- Left end of a step ladder's lower tread. It joins the ribbed deck to the front pivot and to a link that holds up the rear.
- Datum: the pivot, a 9 mm rod. Sizes run rearward and downward from it.
- Deck end: nose 6.5 mm ahead, rear wall at 138 mm, top 8 mm above, underside 13 mm below, but only 8 mm at the nose. Its ports for 4.2 mm screws are at 35, 69 and 101 mm, level with the pivot, and at 134.5 mm, 6.5 mm down.
- Link: turns on a journal whose 5 mm end is fixed here, at 113 mm, 13 mm down. It moves 1 mm outside this part and sweeps over the rearmost port.
- Load: 1,470 N from a sole beside this part; up to 1,800 N at the link's pin. No set at 1.5 times.
- Shoes and wet floors. 60,000 a year.

The plate is a beam from the rod to the link's pin. A sole halfway gives 1,470 × 113 / 4 = 41,500 N·mm. A steel plate 2.5 mm thick and 23 mm high has a section modulus of 220 mm³: 188 MPa, and 283 at 1.5 times, so S355 is chosen, with a yield of 355.

A lug goes down to 20 mm around the link's pin, which leaves 4 mm of steel under the hole. Bearing there is 1,800 / (5 × 2.5) = 144 MPa.

Four screws hold the deck. The two rear holes are countersunk: the link passes 1 mm away and would strike a raised head in the last one, and the one before it lies within 5 mm of its path. At the front a 12 mm lip folds in under the deck's nose, with a relief slot where the bend ends. The plate stands 2 mm above the tread. It is punched and folded in a progressive die, tumbled and powder coated; the 9.3 mm rod hole allows for the coat.

The model, in CadQuery:

```python
"""Left step plate."""

import math

import cadquery as cq

LEFT, RIGHT = -1, 1
STEP_L = 138
STEP_SCREWS = (35, 69, 101)
TAIL_IN, TAIL_DOWN = 3.5, 6.5  # the screw into a deck's rear wall
PLATE_T, PLATE_BEND, PLATE_NOSE, PLATE_TAIL, PLATE_UP, PLATE_DOWN = 2.5, 2.5, 8, 4, 10, 13
LIP_W, LIP_L = 12, 12  # the lip under the nose
LUG_FROM, LUG_TO, LUG_DOWN, SPARE_HOLE = 83, 121, 20, 91
TIE_ARM = 113
TIE_DROP = 13
PIN_HOLE = 5.3
ROD_HOLE = 9.1
COAT_ROOM = 0.2  # punched holes are larger, for the powder coat
DECK_SCREW_HOLE = 4.7
SINK_D = 7.8
STEP_PORTS = [*((-at, 0) for at in STEP_SCREWS), (TAIL_IN - STEP_L, -TAIL_DOWN)]
STEP_PLATE = STEP_L + PLATE_TAIL, STEP_PORTS, STEP_PORTS[-2:]
LIP_ROOT = PLATE_T + PLATE_BEND - PLATE_DOWN


def plate_web(length, screws):
    """The upright face of a side plate, down to where its lip starts to bend."""
    web = (
        cq.Workplane("XZ")
        .polyline([
            (PLATE_NOSE, PLATE_UP),
            (-length, PLATE_UP),
            (-length, -PLATE_DOWN),
            (-LUG_TO, -PLATE_DOWN),
            (-LUG_TO, -LUG_DOWN),
            (-LUG_FROM, -LUG_DOWN),
            (-LUG_FROM, -PLATE_DOWN),
            (PLATE_NOSE, -PLATE_DOWN),
        ])
        .close()
        .extrude(PLATE_T)
        .edges("|Y")
        .fillet(PLATE_T)
    )
    lip_gap = (
        cq.Workplane("XZ")
        .moveTo(PLATE_NOSE - LIP_L, LIP_ROOT - LUG_DOWN)
        .rect(LIP_L, LUG_DOWN, centered=False)
        .extrude(PLATE_T)
    )
    bend_relief = (
        cq.Workplane("XZ")
        .moveTo(PLATE_NOSE - LIP_L - PLATE_T / 2, -PLATE_DOWN)
        .slot2D(2 * (PLATE_DOWN + LIP_ROOT) + PLATE_T, PLATE_T, 90)
        .extrude(PLATE_T)
    )
    holes = (
        cq.Workplane("XZ")
        .circle((ROD_HOLE + COAT_ROOM) / 2)
        .pushPoints(screws)
        .circle(DECK_SCREW_HOLE / 2)
        .pushPoints([(-TIE_ARM, -TIE_DROP), (-SPARE_HOLE, -TIE_DROP)])
        .circle(PIN_HOLE / 2)
        .extrude(PLATE_T)
    )
    return web.cut(lip_gap).cut(bend_relief).cut(holes)


def make_side_plate(length, screws, sunk, side):
    """Its outer face is y = 0, and a lip turns in under the deck's nose."""
    bend_r = PLATE_BEND + PLATE_T
    c = math.sqrt(0.5)
    lip = (
        cq.Workplane("YZ", origin=(PLATE_NOSE, 0, 0))
        .moveTo(0, LIP_ROOT)
        .threePointArc((bend_r * (c - 1), LIP_ROOT - bend_r * c), (-bend_r, -PLATE_DOWN))
        .lineTo(-LIP_W, -PLATE_DOWN)
        .lineTo(-LIP_W, PLATE_T - PLATE_DOWN)
        .lineTo(-bend_r, PLATE_T - PLATE_DOWN)
        .threePointArc((PLATE_BEND * c - bend_r, LIP_ROOT - PLATE_BEND * c), (-PLATE_T, LIP_ROOT))
        .close()
        .extrude(-LIP_L)
    )
    plate = (
        plate_web(length, [at for at in screws if at not in sunk])
        .union(lip)
        .copyWorkplane(cq.Workplane("ZX"))
        .pushPoints([(z, x) for x, z in sunk])
        .cskHole(DECK_SCREW_HOLE, SINK_D, 90)
    )
    return plate if side == RIGHT else plate.mirror("XZ")


result = make_side_plate(*STEP_PLATE, LEFT)
```
